A delivery robot's goods compartment sits between a deck and a roof plate. Four posts hold the roof up; this part is each of the two away from the door.

1. Deck and roof faces are 323 mm apart, and each has a 6.6 mm hole on the post's axis. Deck and roof are 6.35 and 4.76 mm thick.
2. The axis stands 148 mm to the side of the robot's centre and 92 mm beyond it, seen from the door.
3. The compartment's wall comes out to 130 mm from the centre plane. The outer shell's inside has a radius of at least 201 mm.
4. A cable trunk is tied to the post at two heights.
5. A person leaning on the robot's top pushes with 92 N at the roof; each post takes a quarter, 23 N.
6. Indoors, hidden behind covers. 2,000 a year.

Length and squareness matter here more than strength. A 20 x 20 mm slotted aluminium profile is stock, needs no tool, and only has to be sawn to 323 mm. Its outer corner lies at a radius of 188 mm, inside the shell, and its inner face 138 mm from the centre plane, clear of the compartment.

The profile's 5 mm core hole is the tapping size for M6. Both ends are tapped 14 mm deep, so one screw through each plate holds the post, without brackets or welding.

If the foot takes all the bending, 23 N x 323 mm is 7.4 N m. Over the 10 mm from screw to edge that pulls the M6 with 740 N, well below its tightening force.

The square outside gives cable ties a firm hold.

The model, in CadQuery:

```python
"""Upper upright. Its own axis is the z axis, and it stands on the deck at z = 0."""

import cadquery as cq

END_TAP = 14
UPRIGHT = 20
UPPER_H = 323


def mirrored(half):
    """Both halves of an outline that ends on x = 0 or beside it."""
    return [*half, *((-x, v) for x, v in reversed(half) if x)]


def upright_profile(length):
    """20 x 20 profile with 6 mm T-slots."""
    body = cq.Workplane("XY").rect(UPRIGHT, UPRIGHT).extrude(length).edges("|Z").fillet(1.5)
    slot = (
        cq.Workplane("XY")
        .polyline(mirrored([(3.4, 4.5), (5.5, 6.6), (5.5, 8.2), (3.1, 8.2), (3.1, 11)]))
        .close()
        .extrude(length)
    )
    for angle in (0, 90, 180, 270):
        body = body.cut(slot.rotate((0, 0, 0), (0, 0, 1), angle))
    return body.cut(cq.Workplane("XY").circle(2.5).extrude(length))


length = UPPER_H

result = upright_profile(length)
for z in (0, length):
    result = result.cut(cq.Workplane("XY", origin=(0, 0, z)).circle(6 / 2).extrude(END_TAP, both=True))
```
